This piece joins the palm of a prosthetic hand to its wrist joint. Datum: the point of the wrist block's top face that lies midway across it and straight above the wrist's axis; x to the thumb, y to the palm, z to the fingers.

- Wrist block: x ±10, y -4.4 to 6.9, with M3 threads 4 mm deep at x ±7, y -2.2 and 4.7.
- Everything above stands on one flat face at z 4.8, and the thumb drive covers part of the M3 positions. The finger frame stands within x -21 to 15.5, y -11.5 to 11.2; the thumb drive within x -11.2 to 32.1, y -9 to 23.3, with a round of radius 14.6 about (17.5, 8.7). The back cover comes down to the rim, its outside at y -17.7 and about x -23.5. The palm cover comes down to the plate too, from x -23.8 to -2, its outside at y 16.5.
- The finger frame's two M2.5 screws enter at x -14.6, y -5.5 and 8.8, and reach 4.7 mm below that face.
- M2 screws enter 2.5 mm at (28.5, 12.7), (15.5, 20.2), (5.8, 9.7) and (-6.85, 9.9).
- Six wires pass at (0, 7.2) in a grommet that is 4 mm long and needs a 7 mm bore.
- The wrist's roof has a ridge along y = 0, up to z -0.8. The palm tilts ±40° over it, about the wrist's axis at z -12.2.
- Load: 44 Nm, fore and aft.
- Sweat; low mass.
- 500 a year.

The bending moment passes from the two frame screws to the four wrist screws, so the metal belongs between those. I mill the piece from 7075-T6, which is light and strong, and anodise it against sweat.

The plate is 2.8 mm thick. That gives the M2 screws their 2.5 mm of thread, but it couldn't sink a 3 mm high M3 head. A pad under the middle adds 2 mm, from x -19 to 11 and y -10 to 15, and takes in both groups of load-bearing screws. There the piece is 4.8 mm thick. Counterbores of 5.8 mm, 3.1 mm deep, put the M3 heads below the face and leave 1.7 mm under them. The M2.5 threads get 4.7 mm.

The pad's underside is the seat on the wrist block and passes 0.8 mm over the roof's ridge. The wire hole goes straight through at 7 mm, so the grommet is gripped over its whole length.

The model, in CadQuery:

```python
"""Platform. X and y are the brief's; the brief's z 0, the wrist block's top face, lies at z 47.7 here."""

import cadquery as cq

THUMB_AT = (17.5, 8.7)
GEARHEAD_LONG = 12.8
GEARHEAD_Z = 8.7
PLATFORM_Z = (49.7, 52.5)
BLOCK_R = 14.6
PLATFORM_BACK, PLATFORM_SIDE, PLATFORM_PALM = -16.8, -22, 19
PLATFORM_PAD, ROTATOR_TOP, WRIST_BORE = (-19, -10, 11, 15, 5), 47.7, (5.8, 3.1)  # the pad under the platform carries the finger frame's foot to the wrist block; the top of the wrist block; diameter and depth of the M3 heads' counterbores
BLOCK_CORNER = 25.5
BLOCK_BACK = -9
BLOCK_SCREWS = ((28.5, 12.7), (15.5, 20.2), (5.8, 9.7))
CABLE_HOLE = (0, 7.2)
CABLE_BUSH = (2.2, 7)
WRIST_SCREWS = [(x, y) for x in (-7, 7) for y in (-2.2, 4.7)]
FOOT_SCREWS = ((-14.6, -5.5), (-14.6, 8.8))
BOX_X = THUMB_AT[0] - GEARHEAD_Z - GEARHEAD_LONG
BOX_WALL = 1.5
BOX_ROOM = 4.2
BOX_SCREW = 9.9
BOX_SCREW_X = BOX_X - (BOX_WALL + BOX_ROOM) / 2


def outline(points):
    """A sketch through (u, v) or (u, v, corner radius)."""
    corners = [p[:2] for p in points]
    sketch = cq.Sketch().polygon([*corners, corners[0]])
    for u, v, r in (p for p in points if len(p) > 2):
        sketch = sketch.vertices(cq.selectors.NearestToPointSelector((u, v, 0))).fillet(r).reset()
    return sketch


def oblong(u0, v0, u1, v1, r):
    return outline([(u0, v0, r), (u1, v0, r), (u1, v1, r), (u0, v1, r)])


def upright(sketch, z0, z1):
    """Extrudes a sketch in (x, y) from z0 to z1."""
    return cq.Workplane("XY", origin=(0, 0, z0)).placeSketch(sketch).extrude(z1 - z0)


x, y = THUMB_AT
platform = upright(outline([(PLATFORM_SIDE + 2.5, PLATFORM_BACK, 7), (13.5, PLATFORM_BACK, 12), (BLOCK_CORNER, BLOCK_BACK), (x + BLOCK_R, 1.2, 14), (x + BLOCK_R, y + BLOCK_R, BLOCK_R), (-1.5, y + BLOCK_R, 8),
                            (PLATFORM_SIDE, PLATFORM_PALM - 2, 12), (PLATFORM_SIDE, -6, 20)]), *PLATFORM_Z)
platform = platform.union(upright(oblong(*PLATFORM_PAD), ROTATOR_TOP, PLATFORM_Z[0]))

result = (
    platform.copyWorkplane(cq.Workplane("XY", origin=(0, 0, PLATFORM_Z[1])))
    .pushPoints(WRIST_SCREWS)
    .cboreHole(3.2, *WRIST_BORE)
    .pushPoints([CABLE_HOLE])
    .hole(CABLE_BUSH[1])
    .pushPoints([*BLOCK_SCREWS, (BOX_SCREW_X, BOX_SCREW)])
    .hole(2)
    .pushPoints(FOOT_SCREWS)
    .hole(2.5)
)
```
